Under each front lift motor of a drone, the bracket and its loose wires need a light, smooth cover; that makes 240 a year. Heights are from the arm's axis, and distances run from the rotor's axis towards the arm. The motor is 56 mm across and its seat is at 32 mm; its base is 38 mm across there and flares to 55 mm in the next 3 mm up. The bracket's top plate has a 19 mm radius and its underside at 28 mm, with a central M3 thread 4 mm deep. Its upright is 38 mm wide, from 22 to 30 mm. A clamp collar of 19 mm radius runs from 22 to 46 mm, with a lug 14 mm wide reaching down to -25.5 mm. The lug's flanks widen upwards and meet the collar at a tangent, 16.4 mm to each side. The cover goes on from below, in rotor wash, rain and dust.

The cover only keeps weather and air off, so it can be thin: 1.5 mm of PA12, powder printed. The closed, rounded pod and its inner post would otherwise need a mould.

Its main body is 54 mm across, just inside the motor's outline, and ends 30 mm below the arm's axis with a 21 mm radius. A neck reaches back to 30 mm and clears the bracket's upright and the round of its collar by 0.3 mm. Below the arm's axis it has a 33 mm wide opening for the clamp's lug. 28 mm is too narrow: at the edges of such an opening the lug's flanks stand 19.56 mm from the arm's axis and the neck's inside only 19.3 mm, so they collide by 0.26 mm and the cover does not seat. At 33 mm the edges lie 16.5 mm to each side, just outside the flanks, and the neck keeps its 0.3 mm.

One screw holds it. A post 9.6 mm across rises inside to the top plate, and the screw's head sits 53.3 mm up a 6.6 mm well. This leaves 4.7 mm of plastic under the head, so an M3 x 8 enters the plate by 3.3 mm and does not reach the motor. The deep well also keeps the head out of the airflow.

Rain that gets in under the motor would stand nearly 8 mm deep before it ran out at the lug's opening, so the floor has a 5 mm drain hole, centred 9 mm from the rotor's axis to miss the post.

The model, in CadQuery:

```python
"""Front mount cover."""

import cadquery as cq

ARM_START = 24
FRONT_RISE = 32
MOUNT_R = 19
MOUNT_SEAT = 4
MOUNT_FACE = ARM_START - 2
MOUNT_STEP = 30
POD_R, POD_WALL, POD_SCREW_GRIP = 27, 1.5, 4.7
FRONT_POD = (-30, 21)
LUG_OPENING = 33  # wider than the clamp's flanks where they meet its collar
DRAIN_X, DRAIN_D = 9, 5  # beside the post


def pod(rise, bottom, corner, wall):
    """The cover's outside or, with wall, its inside."""
    r, neck = POD_R - wall, MOUNT_R + 0.3 + POD_WALL - wall
    top = rise + wall
    body = (
        cq.Workplane("XY", origin=(0, 0, bottom + wall))
        .circle(r)
        .extrude(rise - bottom)
        .faces("<Z")
        .edges()
        .fillet(corner - wall)
        .rotate((0, 0, 0), (0, 0, 1), 170)
    )
    mouth = (
        cq.Workplane("YZ", origin=(8, 0, 0))
        .moveTo(-neck, top)
        .lineTo(-neck, 0)
        .threePointArc((0, -neck), (neck, 0))
        .lineTo(neck, top)
        .close()
        .extrude(MOUNT_STEP - 8 + wall)
    )
    return body.union(mouth)


def make_mount_cover(rise, bottom, corner):
    post = (
        cq.Workplane("XY", origin=(0, 0, bottom + 1))
        .circle(4.8)
        .extrude(rise - MOUNT_SEAT - bottom - 1)
    )
    lug_opening = cq.Workplane("XY", origin=(MOUNT_FACE - 0.3, 0, -40)).box(
        20, LUG_OPENING, 40, centered=(False, True, False)
    )
    drain = cq.Workplane("XY", origin=(DRAIN_X, 0, bottom)).cylinder(8, DRAIN_D / 2)
    return (
        pod(rise, bottom, corner, 0)
        .cut(pod(rise, bottom, corner, POD_WALL))
        .union(post)
        .faces("<Z")
        .workplane(origin=(0, 0, bottom))
        .cboreHole(2 * 1.7, 2 * 3.3, rise - MOUNT_SEAT - POD_SCREW_GRIP - bottom, rise - bottom)
        .cut(lug_opening)
        .cut(drain)
    )


result = make_mount_cover(FRONT_RISE, *FRONT_POD)
```
